- One of two parallel plates, 20 mm apart, forming a cross truss that hangs three rails below a drone. Needed: 1,200 a year.
- Datum: middle of the top edge; y sideways, depth downward.
- Top blocks between the plates: 5 mm dowels, 26 mm long, at (±29.5, 7), M3 screws at y = ±22 and ±37, depth 7.
- Middle rail saddle: shoulders at depth 30.5, dowels at (±11.2, 25), M3 screws at (±4.8, 24.5).
- Outer saddles: shoulders at depth 60.5, M5 screws at y = ±107.7 and ±117.3, depth 54.5.
- Spacers, with M3 screws: (±57.5, 31), (±76, 16.5), (±83, 36.5), (±108, 31.5).
- Two 10 mm cable plugs pass at (±6.5, 12).
- Worst load per plate: 0.73 kN down at y = 126.5 on one side, plus 0.52 kN at y = 14 on the middle saddle.
- Dowels must not work out. Low mass matters.

The plate is a bracket that reaches far past its top blocks, so depth matters more than thickness. I cut a lattice from 4 mm 7075 sheet by laser, with triangular windows between the spacers.

At the spacer hole 76 mm out, the top chord keeps about 16 mm². Its force is 0.73 kN x 50 mm / 20 mm = 1.8 kN, or about 115 MPa.

The nearer top dowel takes the most: 0.73 x 156 / 59 + 0.52 x 43.5 / 59 = 2.3 kN. Its seat is milled 3.2 mm deep. The dowel fills 2.5 mm of that at full diameter, which gives 2.3 kN / (5 x 2.5 mm²) = 184 MPa in bearing. The remaining 0.8 mm skin keeps the dowel from working out.

The central window is 24 x 12.5 mm and passes both plugs side by side. The plate is symmetrical, so the same piece turned round makes the other half of the truss.

The part in FreeCAD (millimetres):

```python
"""Truss plate. X is the brief's y. The top edge lies at Y = 209, so the brief's depth is 209 - Y. The inner face is at Z = 4."""

import FreeCAD as App
import Part
from FreeCAD import Vector
from math import acos, sin, tan

CLEAR = {3: 3.4, 4: 4.3, 5: 5.3}
PIN_SLIP = 0.03
RAIL_PITCH, MIDDLE_RISE = 112.5, 30
TRUSS_T = 4
PLATE_Z = 209
SADDLE_SEAT = 148.5
LUG_Z = 154.5
LUG_PITCH = 9.6
DOWEL_D = 5
DOWEL_SEAT = 3.2
CROWN_DOWELS = [(-11.2, 154), (11.2, 154)]
TRUSS = [(30, SADDLE_SEAT + MIDDLE_RISE, 20), (97, 163.5, 8), (97, SADDLE_SEAT, 2), (125, SADDLE_SEAT, 4.5),
         (125, 174.5, 10), (53, PLATE_Z)]
TRUSS_WINDOWS = [[(36.5, 181), (57.5, 182.5), (49.5, 199.5)], [(56.5, 200), (72.5, 190.5), (62.5, 183.5)],
                 [(77, 189.5), (93, 183.5), (84.5, 177.5)], [(71, 186), (61.5, 177.5), (80, 175.5)],
                 [(94, 178.5), (87, 171), (104, 168.5)]]
CABLE_WINDOW, CABLE_WINDOW_Z = (24, 12.5), 197.2
SPACERS = [(s * y, z) for s in (-1, 1) for y, z in ((57.5, 178), (76, 192.5), (83, 172.5), (108, 177.5))]
BLOCK_Y = 29.5
BLOCK_PITCH = 15
BLOCK_SCREW_Z = 202


def outline(points):
    """A face through corners (u, v) or (u, v, radius)."""
    corners = []
    for before, here, after in zip(points[-1:] + points[:-1], points, points[1:] + points[:1]):
        p = Vector(*here[:2])
        if len(here) == 2:
            corners.append([p])
            continue
        a, b = (Vector(*before[:2]) - p).normalize(), (Vector(*after[:2]) - p).normalize()
        half, r = acos(a.dot(b)) / 2, here[2]
        corners.append([p + a * (r / tan(half)), p + (a + b).normalize() * (r / sin(half) - r), p + b * (r / tan(half))])
    edges = []
    for corner, following in zip(corners, corners[1:] + corners[:1]):
        if len(corner) == 3:
            edges.append(Part.Arc(*corner).toShape())
        edges.append(Part.makeLine(corner[-1], following[0]))
    return Part.Face(Part.Wire(edges))


def both_sides(half):
    return half + [(-p[0], *p[1:]) for p in reversed(half)]


def rods(points, d, length, z=0):
    """Cylinders that stand at height z."""
    return [Part.makeCylinder(d / 2, length, Vector(u, v, z)) for u, v in points]


FOOT_HOLES = [(i * RAIL_PITCH + j * LUG_PITCH / 2, LUG_Z) for i in (-1, 1) for j in (-1, 1)]
CROWN_HOLES = [(j * LUG_PITCH / 2, LUG_Z + MIDDLE_RISE) for j in (-1, 1)]
BLOCK_HOLES = [(i * BLOCK_Y + j * BLOCK_PITCH / 2, BLOCK_SCREW_Z) for i in (-1, 1) for j in (-1, 1)]
BLOCK_DOWELS = [(i * BLOCK_Y, BLOCK_SCREW_Z) for i in (-1, 1)]
TRUSS_DOWELS = BLOCK_DOWELS + [(y, z + MIDDLE_RISE) for y, z in CROWN_DOWELS]

windows = [outline([(s * y, z, 1) for y, z in window]) for s in (-1, 1) for window in TRUSS_WINDOWS]
w, h = CABLE_WINDOW
windows.append(outline(both_sides([(w / 2, CABLE_WINDOW_Z - h / 2, 1), (w / 2, CABLE_WINDOW_Z + h / 2, 1)])))

truss = outline(both_sides(TRUSS)).extrude(Vector(0, 0, TRUSS_T))
cutters = [window.extrude(Vector(0, 0, TRUSS_T)) for window in windows]
cutters += rods(SPACERS + BLOCK_HOLES + CROWN_HOLES, CLEAR[3], TRUSS_T)
cutters += rods(FOOT_HOLES, CLEAR[5], TRUSS_T)
cutters += rods(TRUSS_DOWELS, DOWEL_D + PIN_SLIP, DOWEL_SEAT, TRUSS_T - DOWEL_SEAT)  # in the inner face

result = truss.cut(cutters)
Part.show(result)
```
